Right forearm of a toy robot, inner half shell, with a dart launcher inside. Datum: forearm axis, x to its top, y forward from its rear tip; the seam is the middle plane.

- Barrel on the axis, 11.1 across at its rear end, y 11.8, and 11.8 at the front. A keel along its underside, 1.2 wide and down to x -7, keeps it from turning. Its muzzle, 23.6 across, leaves at y 46 and has a 26.2 flange from y 42.7 to 44.1.
- Launch spring, 5.2 across, pushing back at y 11.8 with 5 N; the plunger stops there too.
- Trigger, 3 thick, on 2.4 pegs at (8.3, 24.5), swinging 18°, its button out of the top. Its 3.4 spring stands at y 18, from x 7.3 up.
- Upper arm's neck at (11.4, 4.2), 10.4 × 9.6, with side grooves 2.5 high and 1.2 deep that start 3.7 down the neck from that point. The forearm points 27° down and 27° outward from it.

The muzzle may be pulled sideways with 67 N, at a lever of 50 about the neck. Two 2.3 × 8 screws come from the outer half, at (-5.5, 6.6) and (-11, 33).

Everything in this forearm can be laid in from the side, so a half shell that closes over it saves separate fasteners. It is ABS, 1.6 mm thick, moulded with a straight opening across the seam.

The front edge has a half hole of 23.8 mm, and its lip traps the muzzle's flange. A cross rib just behind y 11.8 takes the launch spring and stops the plunger; a second rib at y 14.5 cradles the barrel's tail. A shelf at x 7.3 seats the trigger's spring in a pocket, a bored post takes its peg, and the rear edge of the slot in the top stops its swing.

The pull makes 67 N × 50 mm = 3.4 N·m at the elbow. A 2.1 mm tongue sits in the neck's grooves, and three webs tie it to the cuff round the hole. The seam may still spring open there under the full pull, which has to be tested.

Two bosses take the screws' threads, and their spigots line up the halves.

The part in CadQuery (millimetres):

```python
"""Launcher arm inner."""

import math
import cadquery as cq


def rect(x0, x1, y0, y1, r=0):
    return [(x0, y0, r), (x1, y0, r), (x1, y1, r), (x0, y1, r)]


WALL, RIB, SKIN_DRAFT, RIB_DRAFT = 1.6, 1.0, 1.5, 0.6
PILOT_D = 1.8
BOSS_D, SPIGOT_D, SPIGOT = 4.6, 4.2, 1.0
NECK_W = 10.4
NECK_DEEP = 9.6
NECK_GROOVE = (-3.7, -6.2, 1.2)
NECK_L = 8.2
GUN_ARM = ((20, 0), ((0, -17.4, 18.6, -19.6, 15, 2.1), (29, -17.2, 18, -18.8, 15, 2.1), (38, -16.2, 16.6, -17, 15, 2.1), (47.5, -14.7, 14.7, -14.7, 14.9, 2.1)), None)
WRIST, ELBOW_IN_ARM, GUN_AIM = 46, (11.4, 4.2), (27, -27)  # aim: degrees down, and to the left
CUFF_D, CUFF_TOP = 17, 1.2
FOREARM_SCREWS = ((-5.5, 6.6), (-11, 33))
GUN_PLATE, GUN_PAD = [(24, 10.6), (11, 12, 5), (1, 29, 6), (-24, 33), (-24, 10.6)], [(6, 36, 0.8), (2, 42.6, 0.8), (-5, 41, 0.8), (-2, 35, 0.8)]
GUARD = [(15, 10.6), (20.6, 13, 1), (21.2, 24, 3), (17, 36, 1), (14, 36)]
MUZZLE_R = 11.8
BARREL_END = -34.2
BARREL_R = 5.9
TRIGGER_PIVOT = (8.3, 24.5)
TRIGGER_T = 3
TRIGGER_SWING = 18
CATCH_SEAT, SHELF_X = 18, (6.1, 7.3)
CATCH_SPRING = dict(outer=3.4, fitted_length=6)
TRIGGER_BACK = ((SHELF_X[1] + CATCH_SPRING["fitted_length"], 16), (23.6, 16.6))


def section(y, x0, x1, high, n, base, slope):
    """Half an outline across Y, from z = base to high. n: 2 is an ellipse, 6 nearly square. It leans in by slope, the draft."""
    x, wide, rise = (x0 + x1) / 2, (x1 - x0) / 2, high - base
    lean = min(slope * abs(rise), 0.6 * wide)
    turns = [k * math.pi / 400 for k in range(401)]
    ups = [abs(math.sin(t)) ** (2 / n) if 0 < k < 400 else 0 for k, t in enumerate(turns)]
    fine = [cq.Vector(x + (wide - lean * u) * math.copysign(abs(math.cos(t)) ** (2 / n), math.cos(t)), y, base + rise * u) for t, u in zip(turns, ups)]
    run = [0]
    for a, b in zip(fine, fine[1:]):
        run.append(run[-1] + (b - a).Length)
    points = [fine[0]]
    for k in range(1, 12):
        s = run[-1] * k / 12
        i = sum(r <= s for r in run) - 1
        points.append(fine[i] + (fine[i + 1] - fine[i]) * ((s - run[i]) / (run[i + 1] - run[i])))
    points.append(fine[-1])
    ways = [cq.Vector(-lean, 0, way * rise).normalized() * (run[-1] / 12) for way in (1, -1)]
    curve = cq.Edge.makeSpline(points, tangents=ways, parameters=list(range(13)), scale=False)
    return cq.Wire.assembleEdges([curve, cq.Edge.makeLine(fine[-1], fine[0])])


def rounded(row, depth, keep):
    """Rows that close an end over depth: keep 0 gives a dome, 1 a barrel that keeps its width."""
    y, x0, x1, z0, z1, n = row
    x, out = (x0 + x1) / 2, []
    for f in (0.12, 0.2, 0.3, 0.4, 0.5, 0.6, 0.7, 0.8, 0.87, 0.93, 0.97, 0.99, 1):
        fx = keep + (1 - keep) * f
        out.append((y + depth * (1 - math.sqrt(1 - f * f)), x + (x0 - x) * fx, x + (x1 - x) * fx, z0 * f, z1 * f, n))
    return out


def even(rows):
    """Rows at even steps, on curves that pass through the given ones and never overshoot them."""
    steps = [math.hypot(b[0] - a[0], max(abs(v - u) for u, v in zip(a[1:5], b[1:5]))) for a, b in zip(rows, rows[1:])]
    rates = [[(v - u) / h for u, v in zip(a, b)] for a, b, h in zip(rows, rows[1:], steps)]
    slopes = [rates[0], *([2 * p * q / (p + q) if p * q > 0 else 0 for p, q in zip(a, b)] for a, b in zip(rates, rates[1:])), rates[-1]]
    out, count = [], min(max(round(sum(steps) / 4), 14), 28)
    for i in range(count):
        s, k = i * sum(steps) / (count - 1), 0
        while k < len(steps) - 1 and s > steps[k]:
            s, k = s - steps[k], k + 1
        t, h = s / steps[k], steps[k]
        out.append([(1 + 2 * t) * (1 - t) ** 2 * a + t * (1 - t) ** 2 * h * p + t * t * (3 - 2 * t) * b + t * t * (t - 1) * h * q
                    for a, b, p, q in zip(rows[k], rows[k + 1], slopes[k], slopes[k + 1])])
    return out


def half(form, proud=0.0):
    """One half of a skin, lofted along Y and running a little past its seam. form: (start, rows, end), an end being (depth, keep) or None if open.
    proud moves the surface out, or in if negative."""
    start, rows, end = form
    near = lambda r, k: (r[max(k - 1, 0)], r[min(k + 1, len(r) - 1)])
    slope = lambda a, b, i: (b[i] - a[i]) / (b[0] - a[0])
    rows = [(r[0], *(r[i] - proud * math.hypot(1, slope(*near(rows, k), i)) * (1 if i % 2 else -1) for i in range(1, 5)), r[5]) for k, r in enumerate(rows)]
    for way, how in ((1, start), (-1, end)):
        first, *rest = rows[::way]
        first = (first[0] - way * (proud if how else -proud), *first[1:])
        rows = ((rounded(first, way * max(how[0] + proud, 1), how[1]) if how else [first]) + rest)[::way]
    rows = even(rows)
    steep = [min(math.hypot(1, max(abs(slope(*near(rows, k), i)) for i in (1, 2))), 4) for k in range(len(rows))]
    base = -(0.9 - 0.15 * proud)
    return cq.Solid.makeLoft([section(*r[:3], r[4], r[5], base, math.tan(math.radians(SKIN_DRAFT)) * s) for r, s in zip(rows, steep)])


def outline(corners, grow=0.0, z=0.0):
    """A closed wire through corners, rounded where they have a radius, and moved out all round by grow."""
    if sum(a[0] * b[1] - b[0] * a[1] for a, b in zip(corners, [*corners[1:], corners[0]])) < 0:
        corners = corners[::-1]
    spots, bends = [cq.Vector(c[0], c[1], z) for c in corners], []
    for k, c in enumerate(corners):
        into, away = (spots[k] - spots[k - 1]).normalized(), (spots[(k + 1) % len(spots)] - spots[k]).normalized()
        turn = math.atan2(into.cross(away).z, into.dot(away))
        out = (into + away).normalized().cross(cq.Vector(0, 0, 1))
        tip, sense = spots[k] + out * (grow / math.cos(turn / 2)), math.copysign(1, turn)
        if len(c) > 2 and c[2]:
            room = 0.46 * min((spots[k] - spots[j % len(spots)]).Length for j in (k - 1, k + 1)) / abs(math.tan(turn / 2))
            r = max(min(c[2], room) + sense * grow, 0.15)
            leg = r * abs(math.tan(turn / 2))
            bends.append((tip - into * leg, tip - out * (sense * r * (1 / math.cos(turn / 2) - 1)), tip + away * leg))
        else:
            bends.append((tip,))
    edges = []
    for bend, following in zip(bends, [*bends[1:], bends[0]]):
        edges += [cq.Edge.makeThreePointArc(*bend)] if len(bend) > 1 else []
        edges.append(cq.Edge.makeLine(bend[-1], following[0]))
    return cq.Wire.assembleEdges(edges)


def slab(corners, z0, z1, draft=1.0):
    """An outline at z0, extruded to z1. It narrows on the way by draft, or widens if that is negative."""
    if not draft:
        return cq.Solid.extrudeLinear(outline(corners, 0, z0), [], cq.Vector(0, 0, z1 - z0))
    shrink = abs(z1 - z0) * math.tan(math.radians(draft))
    return cq.Solid.makeLoft([outline(corners, 0, z0), outline(corners, -shrink, z1)], True)


def strip(a, b, width):
    """The outline of a bar from a to b."""
    across = (cq.Vector(*b) - cq.Vector(*a)).normalized().cross(cq.Vector(0, 0, width / 2))
    return [(p[0] + way * across.x, p[1] + way * across.y) for p, way in ((a, 1), (b, 1), (b, -1), (a, -1))]


def rib(a, b, z0, z1, thick=RIB):
    """A rib from a to b with its free edge at z0; it thickens towards its root at z1."""
    return slab(strip(a, b, thick), z0, z1, -RIB_DRAFT)


def post(at, d, z0, z1, draft=RIB_DRAFT):
    """A round post or hole of diameter d at z0, which widens towards z1."""
    plane, high = cq.Plane((*at, z0), (0.6, 0.8, 0), (0, 0, z1 - z0)), abs(z1 - z0)
    if draft:
        body = cq.Solid.makeCone(d / 2, d / 2 + high * math.tan(math.radians(draft)), high)
    else:
        body = cq.Solid.makeCylinder(d / 2, high)
    return body.moved(cq.Location(plane))


def turned(profile, at=(0, 0, 0), along=(0, 0, 1), seam=(1, 0, 0)):
    """A body of revolution; profile: corners (radius, height) about the axis through at."""
    plane = cq.Plane(at, seam, cq.Vector(*seam).cross(cq.Vector(*along)))
    body = cq.Solid.revolve(outline(profile), [], 360.0, cq.Vector(0, 0, 0), cq.Vector(0, 1, 0))
    return body.moved(cq.Location(plane))


def through(corners):
    """A cutter that trims a shell to an outline and leaves its edge with draft."""
    return slab(corners, -2, 45, -1)


def within(solid, corners, z0, z1, draft=1.0):
    """What of a solid lies inside a slab."""
    return solid.cut(cq.Solid.makeBox(320, 320, 220, cq.Vector(-160, -160, -110)).cut(slab(corners, z0, z1, draft)))


def spigot(at):
    """The end of a screw boss: it locates the other half, and bears on the floor of its socket."""
    bore, r = PILOT_D / 2 + 0.03, SPIGOT_D / 2
    return turned([(bore, 0), (bore + 0.15, -SPIGOT), (r - 0.3, -SPIGOT), (r, 0.3 - SPIGOT), (r, 0)], (*at, 0))


def swung(x, y, angle):
    """The point x, y turned about the origin by angle degrees."""
    c, s = math.cos(math.radians(angle)), math.sin(math.radians(angle))
    return (x * c - y * s, x * s + y * c)


def bodies(*shapes):
    """Several solids on one workplane."""
    return cq.Workplane().newObject(shapes)


AT_WRIST = cq.Location(cq.Plane((0, WRIST, 0), (0, 0, 1), (0, 1, 0)))
# In the forearm: X rearward, Y plumb up.
ELBOW_SOCKET = cq.Location(cq.Vector(*ELBOW_IN_ARM, 0), cq.Vector(0, 0, 1), -90 - GUN_AIM[0])


def neck_hole(wide, y0, y1):
    """The upper arm's neck stands askew to the forearm's seam; its hole is widest at the seam."""
    corners = [swung(u * (NECK_DEEP / 2 + 0.1), v * wide / 2, GUN_AIM[1]) for u in (1, -1) for v in (1, -1)]
    reach = max(corners)[0] + 0.15
    corners = sorted([*corners, (reach, 0), (-reach, 0)], key=lambda c: math.atan2(c[1], c[0]))
    return slab(corners, -y1, -y0, 0).moved(ELBOW_SOCKET * cq.Location(cq.Plane.named("XZ")))


def elbow_hole():
    """For the neck, its groove and its head."""
    top, bottom, deep = NECK_GROOVE
    return [neck_hole(NECK_W + 0.2, top - 0.05, 5), neck_hole(NECK_W - 2 * deep + 0.2, bottom + 0.05, top - 0.05), neck_hole(NECK_W + 0.4, -NECK_L - 0.3, bottom + 0.05)]


def trigger_slot():
    """Its rear edge is the trigger's stop."""
    pivot = cq.Vector(*TRIGGER_PIVOT)
    low, high = (pivot + cq.Vector(*swung(x - pivot.x, y - pivot.y, -TRIGGER_SWING)) for x, y in TRIGGER_BACK)
    edge = [(low + (high - low) * k + cq.Vector(0, -0.08)).toTuple()[:2] for k in (0.25, 1.55)]
    return slab([*edge, (26, 23), (13, 23)], -2, TRIGGER_T / 2 + 0.25)


spots = FOREARM_SCREWS
top, bottom, _ = NECK_GROOVE

tongue = rib((-CUFF_D / 2, (top + bottom) / 2), (CUFF_D / 2 + 2, (top + bottom) / 2), -2, 20, top - bottom - 0.36).moved(ELBOW_SOCKET)
webs = [rib((x, CUFF_TOP + 2), (x, bottom + 0.5), -2, 20, WALL).moved(ELBOW_SOCKET) for x in (1 - CUFF_D / 2, 0, CUFF_D / 2 - 1)]  # they tie the tongue to the cuff

seat = WRIST + BARREL_END - 0.7
cradle = rib((-9.5, seat + 3.4), (SHELF_X[1], seat + 3.4), -2, 20).cut(
    post((0, 0), 2 * BARREL_R - 0.4, BARREL_END - 1, -20, 0).moved(AT_WRIST),
    slab(rect(-7.4, 0, 0, 30), -0.75, 0.75, 0),
)
shelf = rib((sum(SHELF_X) / 2, seat + 3.4), (sum(SHELF_X) / 2, CATCH_SEAT), -2, 20, SHELF_X[1] - SHELF_X[0] - 0.04)
pocket = turned(rect(0, CATCH_SPRING["outer"] / 2 + 0.15, SHELF_X[1], 12), (0, CATCH_SEAT, 0), (1, 0, 0), (0, 0, -1))
block = slab(rect(SHELF_X[0] + 0.15, SHELF_X[1] + 1.2, CATCH_SEAT - 3, CATCH_SEAT + 3), -2, 20, -RIB_DRAFT)

room = (
    cq.Workplane(obj=half(GUN_ARM, -WALL))
    .cut(bodies(through(rect(-30, 30, WRIST - WALL, 60))))
    .cut(bodies(tongue, *webs, *(post(at, BOSS_D, -2, 40) for at in spots)))
    .cut(bodies(rib((-7, seat), (5.6, seat), -2, 20, 1.2), cradle, shelf, post(TRIGGER_PIVOT, 4.4, TRIGGER_T / 2 + 0.2, 20)))
    .cut(bodies(block.cut(pocket), rib(spots[0], (spots[0][0], seat), -2, 20, 3.4)))
)

cuff = turned([(0, -6), (CUFF_D / 2, -6), (CUFF_D / 2, CUFF_TOP - 0.25, 0.8), (0, CUFF_TOP)], along=(0, 1, 0), seam=(0, 0, -1)).moved(ELBOW_SOCKET)
wrist_opening = post((0, 0), 2 * MUZZLE_R + 0.2, -2.4, 3, 0).moved(AT_WRIST)
beside = cq.Solid.makeBox(300, 300, 100, cq.Vector(-150, -150, -100))  # all that lies on the other side of the seam

result = (
    cq.Workplane(obj=half(GUN_ARM))
    .union(bodies(within(half(GUN_ARM, 0.7), GUN_PLATE, -2, 45, 1)))
    .union(bodies(within(half(GUN_ARM, 1.2), GUN_PAD, 5, 25, 3), slab(GUARD, -0.5, 4.4, 6)))
    .union(bodies(cuff))
    .cut(bodies(through(rect(-30, 30, WRIST, 60))))
    .cut(room)
    .cut(bodies(*elbow_hole(), wrist_opening))
    .cut(bodies(beside, *(post(at, PILOT_D - 0.15, 7.5, -2) for at in spots)))
    .cut(bodies(trigger_slot(), post(TRIGGER_PIVOT, 2.4, 11, 0)))
    .union(bodies(*(spigot(at) for at in spots)))
)
```
